A robot's battery, 280 × 150 × 70 mm and 5.4 kg, lies lengthwise on a 5 mm base plate, over a window of 240 × 110 mm that has to be closed beneath it. With the window's centre on the plate's top as datum and x forward, the plate has M4 threads at (±157, ±35), which also hold a clamp at each end of the battery, and other parts of the chassis begin at y ±79. When the front clamp is off, a technician draws the battery out forward, so nothing may stand in its way; 600 a year, indoors.

The clamps hold the battery down and endways, which leaves the tray to guide it sideways and to close the window. A channel of 1.5 mm DC01 steel does both, with two bends and a zinc coat.

It is 332 mm long and 155 mm wide, so it laps the window by 46 mm at each end and 22.5 mm at each side. The sides stand 20 mm high and leave 1 mm free on either side of the battery, enough for it to slide and too little for it to shift about. Both ends are open, so the battery comes out forward over a flat floor.

Four 4.5 mm holes line up with the plate's threads. The clamps' feet lie on the tray's ends, and the same four screws hold both.

The model, in build123d:

```python
"""Battery tray."""

import math
from build123d import *

BATTERY = (280, 150, 70)
THIN_T = 1.5
STRAP_HOLES = [(157, -35), (157, 35)]


def tan(degrees):
    return math.tan(math.radians(degrees))


def blended(points, closed=True):
    """A wire through corners (u, v) or (u, v, radius), in the XY plane."""
    spots, count, runs = [Vector(*p[:2]) for p in points], len(points), []
    for k, at in enumerate(spots):
        if len(points[k]) > 2 and points[k][2]:
            a, b, r = (spots[k - 1] - at).normalized(), (spots[(k + 1) % count] - at).normalized(), points[k][2]
            half = math.radians(a.get_angle(b)) / 2
            runs.append([at + a * (r / math.tan(half)), at + (a + b).normalized() * (r / math.sin(half) - r), at + b * (r / math.tan(half))])
        else:
            runs.append([at])
    edges = []
    for k, run in enumerate(runs):
        edges += [Edge.make_three_point_arc(*run)] if len(run) > 1 else []
        ahead = runs[(k + 1) % count][0]
        edges += [Edge.make_line(run[-1], ahead)] if (closed or k < count - 1) and (ahead - run[-1]).length > 1e-6 else []
    return Wire(edges)


def prism(points, plane, amount, both=False):
    """A blended polygon on a plane, drawn out along the plane's normal."""
    start = plane.offset(-amount) if both else plane
    return Solid.extrude(start * Face(blended(points)), plane.z_dir * amount * (2 if both else 1))


def fold(path, t, r):
    """The section of sheet of thickness t that lies to the left of a path, with inside radius r in its bends."""
    ways = [(Vector(*b) - Vector(*a)).normalized() for a, b in zip(path, path[1:])]
    face, back = [], []
    for k, at in enumerate(path):
        a, b = ways[max(k - 1, 0)], ways[min(k, len(ways) - 1)]
        shift, turn = Vector(-a.Y - b.Y, a.X + b.X) * (t / (1 + a.dot(b))), a.cross(b).Z
        radii = (0, 0) if abs(turn) < 1e-9 else (r + t, r) if turn > 0 else (r, r + t)
        face.append((*at, radii[0]))
        back.append((at[0] + shift.X, at[1] + shift.Y, radii[1]))
    return face + back[::-1]


def bent(sheet, half_width):
    """A folded strip: sheet is (plane of its section, path, thickness, inside radius)."""
    plane, path, t, r = sheet
    return prism(fold(path, t, r), plane, half_width, both=True)


def pin(at, way, d, length, draft=0.0):
    """A round pin from a point along a direction; a draft widens it as it goes."""
    plane = Plane(Vector(*at), z_dir=way)
    return Solid.make_cone(d / 2, d / 2 + length * tan(draft), length, plane) if draft else Solid.make_cylinder(d / 2, length, plane)


def drill(spots, d, depth=400.0, plane=Plane.XY):
    """Holes through the piece being built, square to a plane, or to a depth on both sides of it."""
    add([pin(plane.from_local_coords((u, v, -depth)), plane.z_dir, d, 2 * depth) for u, v in spots], mode=Mode.SUBTRACT)


BATTERY_SCREWS = STRAP_HOLES + [(-x, y) for x, y in STRAP_HOLES]
TRAY_END, TRAY_Y = STRAP_HOLES[0][0] + 9, BATTERY[1] / 2 + THIN_T + 1
BATTERY_TRAY_SHEET = (Plane.YZ, [(-TRAY_Y, 20), (-TRAY_Y, 0), (TRAY_Y, 0), (TRAY_Y, 20)], THIN_T, THIN_T)

with BuildPart() as tray:
    add(bent(BATTERY_TRAY_SHEET, TRAY_END))
    drill(BATTERY_SCREWS, 4.5)

result = tray.part
```
